This piece keeps a free-standing camera and laser stand upright on a level bench. There are no bolts or clamps to help it.

Datum: the centre of its top face. A turned steel boss stands there. Its foot is 50 mm in diameter, with a spigot of 24.9 mm, 3 mm long, that centres it. Three M6 threads, 11 mm deep, open in the foot at 18.5 mm radius, at 30, 150 and 270 degrees.

Boss, post and arms weigh 2.5 kg together. At the worst setting their centre of gravity lies 98 mm off centre and 313 mm above the bench, towards any side. The stand must not fall over then.

Leads lie on the bench 80 mm from the centre. Nothing may stand proud underneath. We need 5 a year, for a dry room.

Weight is the job here, so I use steel: a 152 mm square of S235, 12 mm thick, about 2.2 kg. It stays inside the leads at 80 mm.

With the 2.5 kg above, the common centre of gravity comes to 52 mm from the middle. The edge is at 76 mm, so 24 mm remain and the stand tips at about 8 degrees. That is enough for a level bench, but not generous.

The blank is laser-cut and keeps its rolled faces. The boss's seat and the screw holes are milled. The seat is 25 mm wide and 3.5 mm deep, so the 3 mm spigot never bottoms and the boss stands on its foot. Three 6.6 mm holes are countersunk from below, so the screw heads do not stand proud. An M6 x 20 screw then reaches 8 mm into the boss. The top edges get a 0.5 mm chamfer.

The part in CadQuery (millimetres):

```python
"""Base plate. The origin is the centre of the underside, 12 mm below the brief's datum; Z points up."""

import math
import cadquery as cq

CLEARANCE = {3: 3.4, 4: 4.5, 5: 5.5, 6: 6.6}
SINK = 2.24  # ISO 10642 head diameter over thread diameter
LEAD_IN = 0.5
BASE_SIDE, BASE_THICK, BASE_CORNER = 152, 12, 1.5
SPIGOT_D = 25
SPIGOT_HIGH = 3
BOSS_SCREW = 6
BOSS_SCREW_R = 18.5
BOSS_SCREW_ANGLES = (30, 150, 270)


def around(radius, angles):
    return [(radius * math.cos(math.radians(a)), radius * math.sin(math.radians(a))) for a in angles]


BOSS_SCREWS = around(BOSS_SCREW_R, BOSS_SCREW_ANGLES)

plate = (
    cq.Workplane("XY")
    .box(BASE_SIDE, BASE_SIDE, BASE_THICK, centered=(True, True, False))
    .edges("|Z")
    .fillet(BASE_CORNER)
    .faces(">Z")
    .chamfer(LEAD_IN)
)
plate = (
    plate.faces(">Z")
    .workplane(origin=(0, 0, BASE_THICK))
    .hole(SPIGOT_D, SPIGOT_HIGH + 0.5)
)
plate = plate.faces(">Z").edges(cq.selectors.RadiusNthSelector(-1)).chamfer(LEAD_IN)

underside = cq.Workplane(cq.Plane(origin=(0, 0, 0), xDir=(1, 0, 0), normal=(0, 0, -1)))
plate = (
    plate.copyWorkplane(underside)
    .pushPoints([(x, -y) for x, y in BOSS_SCREWS])
    .cskHole(CLEARANCE[BOSS_SCREW], SINK * BOSS_SCREW, 90)
)

result = plate
```
